A small gearmotor stands on a 3 mm plate in a rover's wrist, and its 6 mm shaft drives a chain below. Depths are from the plate's underside. The chain's middle runs at 29.75 mm, its pins reach up to 25.95 mm, the chain wheel's upper face lies at 28.5 mm, and the chain pulls sideways with up to 165 N, too much for the gearbox alone. Support the shaft with a 6 × 19 × 6 mm ball bearing, inner ring 10.2 mm. The motor's 12 mm nose stands 2 mm out of the plate. Its M3 screws come from below, on a 31 mm circle centred 7 mm to one side of the shaft, at 30, 90, 270 and 330°. The motor slides 2 mm to tighten the chain. One a year.

The bearing has to sit close to the chain and in line with the motor, even when the motor is shifted. So the bracket centres on the motor's nose and shares its screws, and the two slide together.

It is turned from aluminium 6061 bar, with the 12 mm pilot and the 18.99 mm bearing seat cut in one holding, so they share an axis. The neck reaches 25 mm below the plate, 0.95 mm short of the chain's pins and 3.5 mm short of the chain wheel. The spring clip of a connecting link stands about 1 mm further out than the pins and would scrape the neck, so the chain must be closed with a riveted link. The shaft then overhangs the bearing's middle by 7.75 mm: 165 N gives 1.3 N m, or 60 MPa. From the gearbox's face it would be 32.75 mm and about 255 MPa.

The neck is 24 mm across, which leaves 2.5 mm round the bearing and room for the screw heads. A flange 50 mm across and 4 mm thick takes in all four off-centre screws.

CAD program (OpenSCAD, mm):

```openscad
// Roll bracket.

$fn = 96;

BEARING_TIGHT = 0.02;
CLEAR_3 = 3.4;  // clearance hole by screw
BEARING_626 = [6, 10.2, 19, 6];  // bore, over the inner ring, outside, width

SPUR_OFF = 7;
SPUR_PCD = 31;
SPUR_NOSE = 12;
ROLL_FLANGE = [50, 4];
ROLL_BRACKET = [24, 25];

// The radii of a bearing's seat and of the shoulder for its outer ring, and its width. A small bearing has less play to lose, and sits half as tight.
s = (BEARING_626[2] - BEARING_TIGHT / 2) / 2;
land = round((BEARING_626[2] + BEARING_626[1]) / 2) / 2;
width = BEARING_626[3];

flange = ROLL_FLANGE[0];
thick = ROLL_FLANGE[1];
body = ROLL_BRACKET[0];
long = ROLL_BRACKET[1];
nose = SPUR_NOSE / 2;
eps = 0.01;

// A body of revolution about z from its outline of [radius, height].
module turned(profile) {
    rotate_extrude()
        polygon(profile);
}

difference() {
    turned([
        [s + 0.4, -long], [body / 2 - 0.4, -long], [body / 2, 0.4 - long],
        [body / 2, -thick], [flange / 2, -thick], [flange / 2, 0],
        [nose + 0.4, 0], [nose, -0.4],
        [nose, width + 2 - long], [land, width + 2 - long],
        [land, width - long], [s, width - long], [s, 0.4 - long]
    ]);
    for (angle = [30, 90, 270, 330])
        translate([SPUR_OFF + SPUR_PCD / 2 * cos(angle), SPUR_PCD / 2 * sin(angle), -thick - eps])
            cylinder(d = CLEAR_3, h = thick + 2 * eps);
}
```
